- Sets the distance between the inner rings of two thin bearings in a robot joint, and with it their preload.
- Shaft: titanium, 170 mm across.
- Bearings: 170 × 186 × 8 mm; the facing sides of the inner rings are 27 mm apart, and each offers a flat face from 171 to 176.4 mm in diameter, outside the 0.5 mm chamfer at its bore.
- Outer spacer: a loose ring of the same length with a 183 mm bore. While the joint's housing is lowered over the set, nothing else holds it central.
- Clamping: twelve M3 screws, about 1.5 kN each.
- Temperature: -30 to +70 °C; the clamping must not change with it.
- Yearly need: six, each matched to its own bearings.

Length is what matters here, so the ring is turned and its ends are then ground to suit the measured bearings. Titanium matches the shaft, so both grow alike and the clamping stays as set.

The body is 170.1 mm inside and 173 mm outside, so its outer edge lies well within the inner rings' faces. Between the rings' chamfers and its own it bears from 171 to 172.4 mm in diameter, on about 378 mm². The screws' 18 kN makes 48 MPa there.

The loose outer spacer could sag and catch the housing as it comes down. A collar 2 mm wide at mid-length prevents that. It is 182.4 mm across, which leaves 0.3 mm to the outer spacer all round: close enough to guide it in assembly, and clear once the housing holds it.

The part in CadQuery (millimetres):

```python
"""Large output inner spacer."""

import cadquery as cq

LEAD = 0.5  # lead-in chamfer
BEARING_FROM = 20
OUTPUT_BEARING_WIDTH, SPACER_WALL = 8, 1.5
SPACER_COLLAR, COLLAR_PLAY = 2, 0.3

# All round sizes are radii.
length = 84  # between the two flange faces
hub = 85  # output bearings' bore
bearing = 93  # output bearings' outside

bearing_to = length - 21
spacer = bearing_to - BEARING_FROM - 2 * OUTPUT_BEARING_WIDTH
edge = 0.3

# The spacer between the inner rings of the output pair. Each set is ground to suit its bearings: that sets preload and clamping.
# A collar on the output pair's inner spacer holds the outer one in line while the housing goes over it.
inside, outside = hub + 0.05, hub + SPACER_WALL
collar = bearing - SPACER_WALL - COLLAR_PLAY
start = (spacer - SPACER_COLLAR) / 2

collar_disc = (
    cq.Workplane("XY", origin=(0, 0, start))
    .circle(collar)
    .extrude(SPACER_COLLAR)
    .edges("%CIRCLE")
    .chamfer(LEAD)
)

result = (
    cq.Workplane("XY")
    .circle(outside)
    .extrude(spacer)
    .union(collar_disc)
    .faces(">Z")
    .workplane()
    .hole(2 * inside)
    .faces("<Z or >Z")
    .edges()
    .chamfer(edge)
)
```
